Welding torches bolt to the end of a robot's hollow wrist through this flange. Datum: the tool face, with depths measured behind it.

- Tool side: recess 55 mm across, 2 mm deep; within it 45 mm, to 5 mm deep. Six M4 threads on a 66 mm circle, from 0°. A pin with a 3 mm shank at 90° on that circle.
- Reducer side: output 76 mm across, face at 10.5 mm. Twelve M4 screws on a 64 mm circle, from 15°, and a pin with a 3 mm shank at 30°. The fixed case begins at 15.5 mm, and bears a mark at 0° for the axis's zero; the flange needs one to match.
- A 40 mm steel tube for the torch cable is bonded into the centre. Its flange, 44.5 mm across and 3.3 mm thick, lies in the 45 mm recess and ends 1.7 mm below the tool face, so a torch's spigot must be shorter than that.
- Carries 6 kg and up to 25 N m about its axis. Torches are changed often, amid spatter.
- 60 a year.

Steel, because the six M4 threads are opened at every torch change and would soon wear in aluminium. C45 is turned for all the round seats, then drilled, tapped and reamed. The finish is blackened, as paint would spoil the fits.

The two screw circles almost coincide, so both sets share one ring of metal, turned 15° apart. The twelve reducer screws are sunk 6.5 mm. Their heads lie 2.5 mm below the tool face, and 4 mm of steel remains under them.

At the back, a rim reaches 4 mm over the reducer's output and centres on it at 76.03 mm. With an outside diameter of 84 mm that rim is 4 mm thick, and it stops 1 mm before the fixed case. Both pin holes are 2.98 mm, for a press fit.

The model, in CadQuery:

```python
"""Tool flange."""

import cadquery as cq

CLEAR = {3: 3.4, 4: 4.5, 5: 5.5, 6: 6.6, 8: 9, 10: 11, 12: 13.5, 16: 17.5}
HEAD = {3: 5.5, 4: 7, 5: 8.5, 6: 10, 8: 13, 10: 16, 12: 18, 16: 24}  # ISO 4762
FIT = 0.03  # a spigot's play in its bore
LEAD = 0.5  # lead-in chamfer
DOWEL_PRESS = -0.02
DIAMOND_SHANK = 3
OUT_PILOT = 4  # a link's recess reaches so far over its reducer's output
MARK_D, MARK_DEPTH = 3, 2  # two such spots line up at each axis's zero

OUT_D, OUT_CIRCLE, OUT_COUNT, OUT_SCREW = 76, 64, 12, 4  # the reducer's output

FLANGE_D = 84
FLANGE_CIRCLE = 66
FLANGE_PILOTS = ((55, 2), (45, 5))
LINER_D = 40

FLANGE_T = 10.5
(PILOT_A, DEPTH_A), (PILOT_B, DEPTH_B) = FLANGE_PILOTS
FLANGE_SEAT, FLANGE_BACK = (OUT_D + FIT) / 2, -FLANGE_T - OUT_PILOT
TOOL_FLANGE = [
    (LINER_D / 2, -FLANGE_T),
    (FLANGE_SEAT, -FLANGE_T),
    (FLANGE_SEAT, FLANGE_BACK + LEAD),
    (FLANGE_SEAT + LEAD, FLANGE_BACK),
    (FLANGE_D / 2, FLANGE_BACK),
    (FLANGE_D / 2, -LEAD),
    (FLANGE_D / 2 - LEAD, 0),
    (PILOT_A / 2 + LEAD, 0),
    (PILOT_A / 2, -LEAD),
    (PILOT_A / 2, -DEPTH_A),
    (PILOT_B / 2, -DEPTH_A),
    (PILOT_B / 2, -DEPTH_B),
    (LINER_D / 2 + LEAD, -DEPTH_B),
    (LINER_D / 2, -DEPTH_B - LEAD),
]
FLANGE_SINK = 6.5

flange = cq.Workplane("XZ").polyline(TOOL_FLANGE).close().revolve(360, (0, 0), (0, 1))

# Output screws, tool screws, then the two dowels
flange = (
    flange.faces(">Z")
    .workplane(origin=(0, 0, 0))
    .polarArray(OUT_CIRCLE / 2, 180 / OUT_COUNT, 360, OUT_COUNT)
    .cboreHole(CLEAR[OUT_SCREW], CLEAR[OUT_SCREW] + HEAD[OUT_SCREW] - OUT_SCREW, FLANGE_SINK)
    .polarArray(FLANGE_CIRCLE / 2, 0, 360, 6)
    .hole(4)
    .polarArray(OUT_CIRCLE / 2, 360 / OUT_COUNT, 360, 1)  # between two of the output's screws
    .hole(DIAMOND_SHANK + DOWEL_PRESS)
    .pushPoints([(0, FLANGE_CIRCLE / 2)])
    .hole(DIAMOND_SHANK + DOWEL_PRESS)
)

mark = cq.Workplane("YZ", origin=(FLANGE_D / 2, 0, -10)).circle(MARK_D / 2).extrude(-MARK_DEPTH)

result = flange.cut(mark)
```
